Gas must not slip round the ends of a pleated filter pack. Something has to close each end and bond pack, mesh and cap into one cartridge. Heights are from the cap's outer face.

The surroundings:
- Cap: a ring-shaped steel trough, 201.6 to 258.4 mm inside, floor at 0.8 mm, lips at 15 mm.
- An inner mesh tube, 208.2 mm outside and 0.8 mm thick, stands on the floor. Its lowest holes start at 10 mm.
- Pleated glass fibre, a felt sleeve and an outer mesh tube start at 3.3 mm and fill the space from the inner tube outward.

The demands:
- Stay tight with up to 43 kPa across the pack, in mineral oil and water vapour, 5 to 80 °C.
- Grip at least 10 mm of the pack.
- Oil running down the pack must not collect in the lower cap.
- 600 ends a year, without a mould.

A pourable resin gets between 20 mm deep pleats, and the cap is already its mould. I use cast polyurethane, which bonds to steel and glass fibre and stays slightly elastic. One end is poured and set, then the cartridge is turned over for the other.

The resin is filled to 14 mm. Below the pack it forms a bed 2.5 mm thick, from the floor at 0.8 mm to the pack at 3.3 mm, which closes the cut ends of pleats and felt. Above that it rises 10.7 mm between the pleats, which is the grip asked for.

It stops 1 mm below the lip. That leaves a margin against spilling when pouring, yet hardly any trough for oil to stand in. The 2.5 mm wide gap between the inner mesh tube and the cap's lip is filled to 14 mm as well. Left open, it could collect about 22 ml of oil; filled, it leaves room for 1.6 ml on top of the resin. Nor would an open gap stay empty, as resin at 14 mm runs in through the mesh holes, which start at 10 mm. With only enough resin for the space outside the tube, the level would sink to about 11.4 mm and the grip to about 8 mm. Each end therefore takes about 133 ml of resin, of which about 21 ml is for the gap and the holes. The bond in hot oil and damp has to be proved by a soak test.

The model, in build123d:

```python
"""Potting."""

from math import cos, pi, sin
from build123d import *

CART_D, CART_BORE, CART_L = 260, 200, 400
CAP_T, CAP_H, CAP_BEND = 0.8, 15, 2.5
POTTING_H = 14  # nearly level with the lip, so that hardly any oil stands on the resin
MESH_T, MESH_PLAY = 0.8, 0.2
MESH_W, MESH_H, MESH_TIP = 22, 11, 2  # diamond holes of the inner mesh tube, the core
MESH_PITCH, ROW_PITCH, MESH_ROWS = 28, 9, 42
MESH_SEAM = 10  # least plain width at the weld
SLEEVE_T = 4
PLEATS, MEDIA_T, PLEAT_TIP = 90, 2, 5  # short, close pleats, folded together with a wire screen on each face
PACK_Z = CAP_T + CAP_BEND
PACK_L = CART_L - 2 * PACK_Z
CORE_D = CART_BORE + 2 * (CAP_T + CAP_BEND + MESH_T)
CAGE_D = CART_D - 2 * (CAP_T + MESH_PLAY)
SLEEVE_D = CAGE_D - 2 * MESH_T
MEDIA_D = SLEEVE_D - 2 * SLEEVE_T


def ring(outside, bore, height, holes=None):
    """A ring or tube standing on z = 0, with a pattern of holes if it has one."""
    with BuildPart() as part:
        with BuildSketch():
            Circle(outside / 2)
            Circle(bore / 2, mode=Mode.SUBTRACT)
            if holes:
                diameter, places = holes
                with Locations(*places):
                    Circle(diameter / 2, mode=Mode.SUBTRACT)
        extrude(amount=height)
    return part.part


def rims(part, z):
    """The circular edges at height z, from the smallest to the largest."""
    return part.edges().filter_by(GeomType.CIRCLE).filter_by_position(Axis.Z, z - 0.01, z + 0.01).sort_by(SortBy.RADIUS)


def trough(inset, top):
    """A ring with the end cap's section, so far inside the cap's skin, up to the height top."""
    with BuildPart() as part:
        with Locations((0, 0, inset)):
            add(ring(CART_D - 2 * inset, CART_BORE + 2 * inset, top - inset))
        fillet(rims(part, inset), CAP_BEND + CAP_T - inset)
    return part.part


def pleat_outline(root_d, root_w, crest_d, crest_w):
    """One face of the pleated pack, from the diameters and widths of its roots and crests."""
    pitch = 2 * pi / PLEATS
    corners = [(root_d, -root_w / root_d), (root_d, root_w / root_d),
               (crest_d, pitch / 2 - crest_w / crest_d), (crest_d, pitch / 2 + crest_w / crest_d)]
    return [(d / 2 * cos(n * pitch + a), d / 2 * sin(n * pitch + a)) for n in range(PLEATS) for d, a in corners]


def make_filter_media():
    fold = PLEAT_TIP - 2 * MEDIA_T
    with BuildPart() as part:
        with BuildSketch():
            Polygon(*pleat_outline(CORE_D + 2 * MEDIA_T, fold, MEDIA_D + MEDIA_T, PLEAT_TIP), align=None)
            Polygon(*pleat_outline(CORE_D - MEDIA_T, PLEAT_TIP, MEDIA_D - 2 * MEDIA_T, fold), align=None, mode=Mode.SUBTRACT)
            Circle(MEDIA_D / 2, mode=Mode.INTERSECT)  # the folds lie on sleeve and core
            Circle(CORE_D / 2, mode=Mode.SUBTRACT)
        extrude(amount=PACK_L)
    return part.part


def make_core_foot():
    """The core's wall up to the cap's lip, cut by its lowest row of holes."""
    w, h, tip = MESH_W / 2, MESH_H / 2, MESH_TIP / 2
    girth = pi * (CORE_D - MESH_T)
    columns = int((girth - MESH_SEAM) / MESH_PITCH - 0.5)
    arcs = [(column - (columns - 0.5) / 2) * MESH_PITCH for column in range(columns)]
    z = CART_L / 2 - (MESH_ROWS - 1) / 2 * ROW_PITCH
    with BuildPart() as diamond:
        with BuildSketch(Plane.YZ):
            Polygon((w, -tip), (w, tip), (0, h), (-w, tip), (-w, -tip), (0, -h))
        extrude(amount=4 * MESH_T, both=True)
    with BuildPart() as part:
        add(ring(CORE_D, CORE_D - 2 * MESH_T, CAP_H))
        with Locations(*[Rot(Z=-360 * arc / girth) * Pos(-CORE_D / 2, 0, z) for arc in arcs]):
            add(diamond.part, mode=Mode.SUBTRACT)
    return part.part


with BuildPart() as part:
    add(trough(CAP_T, POTTING_H))
    add(make_core_foot(), mode=Mode.SUBTRACT)  # the resin stands on both sides of the core, and joins through its holes
    with Locations((0, 0, PACK_Z)):  # media, sleeve and cage are shorter than the core, and end in the resin
        add(ring(CART_D, MEDIA_D, CAP_H), mode=Mode.SUBTRACT)
        add(make_filter_media(), mode=Mode.SUBTRACT)

result = part.part
```
